Needed: a mount for the video antenna socket at the tail of a quadcopter, 5,000 a year.

- Two plain upright posts, 4.5 mm in diameter and 29 mm apart, carry it. Datum: midway between them at the mount's foot, y forward, z up.
- The lower deck is 4 mm below the datum, the upper deck 25 mm above it. On each post a receiver antenna holder's sleeve, 4 mm high, fills the space below the datum; the mount stands on these two.
- SMA bulkhead socket: 1/4-36 thread, 11 mm long; hexagonal flange, 8 mm across flats, on the inner side. At least 5 mm of thread must stay free beyond a 2.5 mm nut.
- The antenna points backward, 30 to 45 degrees above level.
- The socket's body and lead need 18 mm behind the flange, along its axis.
- The owner tightens the nut with one spanner and cannot reach the flange.
- Crashes bend the antenna; the mount must yield and recover. It goes on from above, without screws.

Recovery after a crash and a screwless grip call for TPU, injection moulded. Two sleeves with 4.2 mm bores squeeze the posts. They are 13 mm high, so that a pull on the antenna does not tip the mount.

Webs join the sleeves to a slanted plate that aims the socket 37 degrees above level. Its place leaves 21 mm from flange to deck for the body and lead, and the underside is arched to let the lead through.

The plate is 5 mm thick, but the flange sinks halfway into it, in a hexagon 8.1 mm across flats. That holds the socket while the nut is turned, and leaves a 2.5 mm panel: 11 - 2.5 - 2.5 = 6 mm of thread stays free. The hole is 6.5 mm.

The outer walls taper by 1 degree to leave the mould. Two slides form the hole and the hexagon, whose opening runs forward, level, so that one slide can draw out.

CAD program (build123d, mm):

```python
"""Antenna mount. Two sleeves, two webs and the slanted plate for the video antenna. The origin lies between the feet of the sleeves."""

import math
from build123d import *

LEAD_IN = 0.3
SOFT_GRIP = 0.3  # interference of the TPU pieces
POST_X = 14.5
STANDOFF_D = 4.5
DRAFT = 1
SLEEVE_D = 6.6
SLEEVE_BORE = STANDOFF_D - SOFT_GRIP
MOUNT_H = 13
SMA_HOLE, SMA_HEX = 6.5, 8.1  # SMA bulkhead socket: 1/4-36 thread, 11 long, and a flange 8 across flats
SMA_PANEL = 2.5  # between flange and nut; 6 mm of thread stay free for the antenna
SMA_AT, SMA_ARCH_H = 6, 13.5  # up the plate: the socket's axis, and the arch round it
SMA_TILT = 53  # the plate's slope; leaves 21 from flange to deck, along the socket's axis, for its body and lead
SMA_PLATE_H, SMA_PLATE_T = 8.4, 5
SMA_HEEL = (-7.7, 2.5)  # y and z of the slanted plate's lowest edge
MOUNT_BACK_X, MOUNT_FRONT_X, MOUNT_WEB_X = 9.7, 6.2, 10.6
MOUNT_WEB = [(10, SMA_HEEL[0], 4), (POST_X, -2.2, 0), (12.3, 1.5, 0)]
MOUNT_SHOULDER_X = 13.5
MOUNT_FLARE = 30  # room for the socket's lead
MOUNT_LAND = 0.3


def mirrored(corners):
    return [(-x, y, r) for x, y, r in reversed(corners)]


def symmetric(half):
    return half + mirrored([c for c in half if c[0]])


def profile(corners):
    """A polygon with each corner rounded to its radius."""
    with BuildSketch() as sketch:
        Polygon(*[(x, y) for x, y, _ in corners], align=None)
        for x, y, radius in corners:
            if radius:
                fillet(sketch.vertices().sort_by_distance((x, y, 0))[0], radius)
    return sketch.sketch


def pair(x, y):
    return [(-x, y), (x, y)]


def sleeve_mouths(piece):
    return piece.edges().filter_by(GeomType.CIRCLE).filter_by(lambda edge: math.isclose(edge.radius, SLEEVE_BORE / 2))


UP = (0, 0, 1)
SMA_RISE = Vector(0, math.cos(math.radians(SMA_TILT)), math.sin(math.radians(SMA_TILT)))
SMA_AXIS = SMA_RISE.rotate(Axis.X, 90)
PLATE_HEEL = Vector(0, *SMA_HEEL)
PLATE_BACK = PLATE_HEEL + SMA_AXIS * SMA_PLATE_T
PLATE_FRONT = PLATE_HEEL + SMA_RISE * SMA_PLATE_H
PLATE_TOP = PLATE_BACK + SMA_RISE * SMA_PLATE_H
SMA_PLANE = Plane(PLATE_HEEL + SMA_RISE * SMA_AT, x_dir=(1, 0, 0), z_dir=SMA_AXIS)
SMA_SEAT = SMA_PLANE.offset(SMA_PLATE_T - SMA_PANEL)


def mount_underside(reach=40):
    """The room below the antenna mount: a ramp up to the plate's back edge, and an arch between the webs."""
    with BuildPart() as room:
        with BuildSketch(Plane.YZ):
            Polygon((-reach, -reach), (reach, -reach), (reach, 0), (-SLEEVE_D / 2, 0), SMA_HEEL, (PLATE_BACK.Y, PLATE_BACK.Z), (-reach, PLATE_BACK.Z), align=None)
        extrude(amount=reach, both=True)
        sill = PLATE_HEEL - SMA_RISE * (PLATE_HEEL.Z / SMA_RISE.Z)
        for edge, half in ((sill, MOUNT_WEB_X), (PLATE_FRONT, MOUNT_FRONT_X)):
            with BuildSketch(Plane.XY.offset(edge.Z)):
                Polygon((-half, edge.Y), (half, edge.Y), (half, reach), (-half, reach), align=None)
        loft(ruled=True)
    return room.part


back, front = PLATE_BACK.Y + MOUNT_LAND, PLATE_FRONT.Y + MOUNT_LAND
plan = profile(symmetric([(MOUNT_BACK_X, back, 2), *MOUNT_WEB, (MOUNT_FRONT_X, front, 0)]))
shoulder = Vector(MOUNT_SHOULDER_X, -SLEEVE_D / 2, MOUNT_H)
facet = Plane(shoulder, z_dir=(PLATE_TOP + (MOUNT_FRONT_X, 0, 0) - shoulder).cross(PLATE_BACK + (MOUNT_BACK_X, 0, 0) - shoulder))
other_facet = Plane((-shoulder.X, shoulder.Y, shoulder.Z), z_dir=(-facet.z_dir.X, facet.z_dir.Y, facet.z_dir.Z))
underside = mount_underside()
with BuildPart() as mount:
    extrude(plan, MOUNT_H, dir=UP, taper=DRAFT)
    for plane in (Plane(PLATE_BACK, z_dir=SMA_AXIS), facet, other_facet):
        split(bisect_by=plane, keep=Keep.BOTTOM)
    with BuildSketch(Plane(PLATE_FRONT, x_dir=(1, 0, 0), z_dir=SMA_RISE)):
        Rectangle(2 * MOUNT_FRONT_X, 4 * SMA_PLATE_T)
    extrude(amount=SMA_PLATE_H, taper=-MOUNT_FLARE, mode=Mode.SUBTRACT)
    with BuildSketch():
        with Locations(*pair(POST_X, 0)):
            Circle(SLEEVE_D / 2 + MOUNT_H / 2 * math.tan(math.radians(DRAFT)))
    extrude(amount=MOUNT_H, taper=DRAFT)
    with BuildSketch(SMA_PLANE):
        with BuildLine():
            left, right = pair(MOUNT_FRONT_X, SMA_PLATE_H - SMA_AT)
            Polyline(left, *pair(MOUNT_FRONT_X, 0), right)
            ThreePointArc(left, (0, SMA_ARCH_H - SMA_AT), right)
        make_face()
    extrude(amount=SMA_PLATE_T)
    add(underside, mode=Mode.SUBTRACT)
    with BuildSketch(SMA_SEAT) as hexagon:  # keeps the socket from turning; its roof runs level, for the mould's slide
        RegularPolygon(SMA_HEX / 2, 6, major_radius=False, rotation=30)
    for way in (-SMA_AXIS, (0, 1, 0)):
        extrude(hexagon.sketch, SMA_PLATE_T, dir=way, mode=Mode.SUBTRACT)
    with Locations(SMA_PLANE):
        Hole(SMA_HOLE / 2)
    with Locations(*pair(POST_X, 0)):
        Hole(SLEEVE_BORE / 2)
    chamfer(sleeve_mouths(mount), LEAD_IN)

result = mount.part
```
